- Hinge pin for the sprung gate of a keyring. It must stay put for the product's life while the gate turns freely on it.
- Datum: middle of the ring's thickness, on the hinge axis.
- The gate's tongue reaches 0.8 mm to each side of the datum; its hole is 1.4 mm.
- Two zinc cheeks start 0.89 mm from the datum, also with 1.4 mm holes. Their outer faces are 2.1 mm away at the hole's centre, falling to 1.7 mm at its edge on the ring's outer side.
- Goes in from the rear, after the neighbours are polished and gold plated: no heat, no hammering.
- Nothing may stand proud to catch cloth.
- Load: 210 N across the pin when the gate is forced against its stop.
- Sweat and rain. 20,000 a year.

Spreading a head would mark finished gold and could squeeze the cheeks onto the tongue, so the pin holds by a press fit at one end. A straight knurl, 1.5 mm across and 0.7 mm long, bites into the rear cheek's 1.4 mm hole. It ends 1.0 mm from the datum, with a 0.1 mm lead after it, and so stays out of the slot.

The rest is 1.33 mm across, which slides through the other holes and leaves the tongue free. In double shear it sees 210 / (2 × 1.39) = 76 MPa, easy for 304 stainless, which also stands sweat. It is cold headed from drawn wire, knurled and gold plated.

At 4 mm long its ends lie 0.1 mm below the ring's surface in the middle and about flush at the rim on the ring's outer side. The ends are domed by 0.3 mm, to follow the falling surface and to lead the pin through the holes.

The part in CadQuery (millimetres):

```python
"""Rivet. A drive rivet: its straight knurl grips the rear cheek, and nothing is upset."""

import cadquery as cq

RIVET_D = 1.33
KNURL_D, KNURL_L, KNURL_LEAD = 1.5, 0.7, 0.1
RIVET_L, RIVET_DOME = 4, 0.3  # its ends lie just under the ring's face and are not polished away


def dome_radius(diameter):
    """The radius of the domed end of a rivet of this diameter."""
    return ((diameter / 2) ** 2 + RIVET_DOME**2) / (2 * RIVET_DOME)


rim = RIVET_L / 2 - RIVET_DOME
knurl_end = -rim + KNURL_L

rivet = (
    cq.Workplane("XZ")
    .moveTo(0, -RIVET_L / 2)
    .radiusArc((KNURL_D / 2, -rim), -dome_radius(KNURL_D))
    .lineTo(KNURL_D / 2, knurl_end)
    .lineTo(RIVET_D / 2, knurl_end + KNURL_LEAD)
    .lineTo(RIVET_D / 2, rim)
    .radiusArc((0, RIVET_L / 2), -dome_radius(RIVET_D))
    .close()
    .revolve(360, (0, 0), (0, 1))
)

result = rivet
```
